- This pipe brings water up from the building's supply into a shut-off valve on a wall frame.
- Datum: the centre height of the frame's bottom rail, where a clamp with a 38 mm long rubber lining holds the pipe.
- Above: the valve's solder cup, 54.1 mm bore. Its mouth is 27 mm above the datum and its stop 61 mm above.
- Below: the installer solders on a standard 2 in fitting with a cup 34 mm deep. Leave at least 40 mm of bare pipe between that fitting and the rubber, for the torch.
- Drinking water up to 80 C, 15 bar at test.
- Two per station, 1,600 a year.

Drawn copper tube, 54.0 mm outside with a 1.8 mm wall, fits both solder cups as bought and only needs sawing square.

At test pressure the hoop stress is 1.5 × 52.2 / (2 × 1.8) = 22 MPa, which is low for copper.

The length is 162 mm. The upper 61 mm reaches the stop in the valve's cup. The lower 101 mm covers half the rubber (19 mm), the installer's cup (34 mm) and 48 mm of bare pipe between them, against the 40 mm asked for. The ends stay plain, since both joints are cups.

The model, in CadQuery:

```python
"""Inlet stub. z = 0 is its lower end, so the centre of the frame's bottom rail is at z = 101; x = 0 is midway between the station's two stubs."""

import cadquery as cq

INLET_X = 89
INLET_VALVE_Z = 197
LARGE = dict(tube=54, wall=1.8, cup=34, half=69)
LARGE_STOP = LARGE["half"] - LARGE["cup"]  # from a ball's centre to the tube's end


def make_tube(d, wall, length):
    return cq.Workplane("XY").circle(d / 2).circle(d / 2 - wall).extrude(length)


tube = make_tube(LARGE["tube"], LARGE["wall"], INLET_VALVE_Z - LARGE_STOP)

result = tube.translate((-INLET_X, 0, 0))
```
